This collar closes the gap between a treatment head's soft boot and the probe that turns below it, and it limits the turn.

Heights are from the lower end of a fixed tube, 45 mm outside.

- The tube has a flat, 21 mm from the axis, at height 17.
- The boot's inner rim is 2 mm thick with a 100 mm hole, and rests at height 36. A ring with four M3 screws on an 84 mm circle presses it down.
- Below the tube turns a 36 mm core. An 8 mm pin sticks out of it to a radius of 25 mm, its axis at height -7.5.
- The pin must stop at ±90° from a middle position 24° clockwise from the flat, seen from above.
- The drive can reach 3 N m.
- The turning probe begins at height -16.
- Gel, water and disinfectant reach it.
- One per head, 20 a year.

Acetal suits the place: it stands wet cleaning, and a steel pin may strike it without scratching a coating. The shape is round, so it is turned from rod, then milled and tapped.

The bore of 45.2 mm slides on the tube until the tube's end meets a ledge. Below that, a 38 mm bore leaves 1 mm round the core. An M6 screw from the side presses on the flat, which sets the angle and holds the height.

The boot's rim lies round a 100 mm spigot only 1.6 mm high, so the ring squeezes the 2 mm rim by a fifth. Outside, the neck tapers from 112 to 90 mm and ends 2 mm above the probe.

The stop is a pocket in the underside, 11.5 mm deep and 28.5 mm in radius. Its straight wall lies 4 mm past the axis, so the 8 mm pin lies flat against it at +90° and at -90°. 3 N m at 22 mm is 136 N.

CAD program (build123d, mm):

```python
"""Neck."""

import math
from functools import cache
from build123d import *

NECK_TOP = -129
NECK_R = 56
NECK_LOW = -179
NECK_LOW_R = 45
NECK_SPIGOT = 50
NECK_SCREW_Z = -148
BOOT_SQUEEZED = 1.6
NECK_RING_PCD = 84
TURN_PIN_D = 8
TURN_POCKET_R = 28.5
TURN_POCKET_DEEP = 11.5
PROBE_TURN = -24
QUILL_D = 45
QUILL_LOW = -165
CORE_D = 36
PITCH_OF = {2.5: 0.45, 3: 0.5, 4: 0.7, 5: 0.8, 6: 1, 8: 1.25}
ADD = Mode.ADD
CUT = Mode.SUBTRACT
HERE, MIDDLE = Location(), [(0, 0)]


def facing(origin, normal, across):
    """A face's frame: z out of the face, x along "across"."""
    return Location(Plane(origin, x_dir=across, z_dir=normal))


ON_Y = facing((0, 0, 0), (0, -1, 0), (1, 0, 0))


def sin(degrees):
    return math.sin(math.radians(degrees))


def cos(degrees):
    return math.cos(math.radians(degrees))


def polar(r, degrees):
    return r * cos(degrees), r * sin(degrees)


def circle_of(count, pcd, first=0):
    return [polar(pcd / 2, first + 360 * k / count) for k in range(count)]


def outline(*points):
    """A sketch through points (x, y); a third size rounds that corner, or chamfers it if negative."""
    with BuildSketch() as sketch:
        Polygon(*[p[:2] for p in points], align=None)
        for x, y, size in (p for p in points if len(p) == 3):
            corner = sketch.vertices().sort_by_distance((x, y, 0))[0]
            fillet(corner, size) if size > 0 else chamfer(corner, -size)
    return sketch.sketch


def prism(sketch, z0, z1, on=HERE, mode=ADD):
    extrude(on * Pos(0, 0, min(z0, z1)) * sketch, abs(z1 - z0), dir=Plane(on).z_dir, mode=mode)


def turned(profile, on=HERE, mode=ADD):
    """Revolves a sketch, or points (r, z), about z."""
    sketch = outline(*profile) if isinstance(profile, list) else profile
    revolve(on * ON_Y * sketch, Axis(on.position, Plane(on).z_dir), mode=mode)


def rod(d, z0, z1, spots=MIDDLE, on=HERE, mode=ADD):
    with Locations(*[on * Pos(x, y, (z0 + z1) / 2) for x, y in spots]):
        Cylinder(d / 2, abs(z1 - z0), mode=mode)


def hole(d, z0, z1, spots=MIDDLE, on=HERE):
    rod(d, z0, z1, spots, on, CUT)


def tapped(m, depth, spots, on=HERE):
    """Blind threads down from a face; the core hole goes three pitches deeper."""
    hole(m, -depth, 1, spots, on)
    hole(round(m - PITCH_OF[m], 1), -depth - 3 * PITCH_OF[m], -depth, spots, on)


NECK_FACE, NECK_RING_SCREWS = NECK_TOP + BOOT_SQUEEZED, circle_of(4, NECK_RING_PCD, 45)


@cache
def make_neck():
    """The pocket in its underside stops the probe's turn. The fixed tube's lower end lies at z = -165, and its flat faces +Y."""
    with BuildSketch() as pocket:
        Circle(TURN_POCKET_R)
        split(bisect_by=Plane((0, -TURN_PIN_D / 2, 0), z_dir=(0, 1, 0)))
        fillet(pocket.vertices().group_by(Axis.Y)[0], 2.6)
    with BuildPart() as part:
        turned([(QUILL_D / 2 + 0.1, NECK_FACE, -0.5), (NECK_SPIGOT, NECK_FACE, -0.5), (NECK_SPIGOT, NECK_TOP), (NECK_R, NECK_TOP), (NECK_R, NECK_TOP - 4), (NECK_LOW_R, NECK_LOW, 4), (CORE_D / 2 + 1, NECK_LOW, -0.5),
                (CORE_D / 2 + 1, QUILL_LOW), (QUILL_D / 2 + 0.1, QUILL_LOW)])
        prism(pocket.sketch, NECK_LOW, NECK_LOW + TURN_POCKET_DEEP, Rot(0, 0, PROBE_TURN), CUT)
        hole(6, -NECK_R, -20, [(0, NECK_SCREW_Z)], ON_Y)
        tapped(3, 9, NECK_RING_SCREWS, Pos(0, 0, NECK_FACE))
    return part.part


result = make_neck()
```
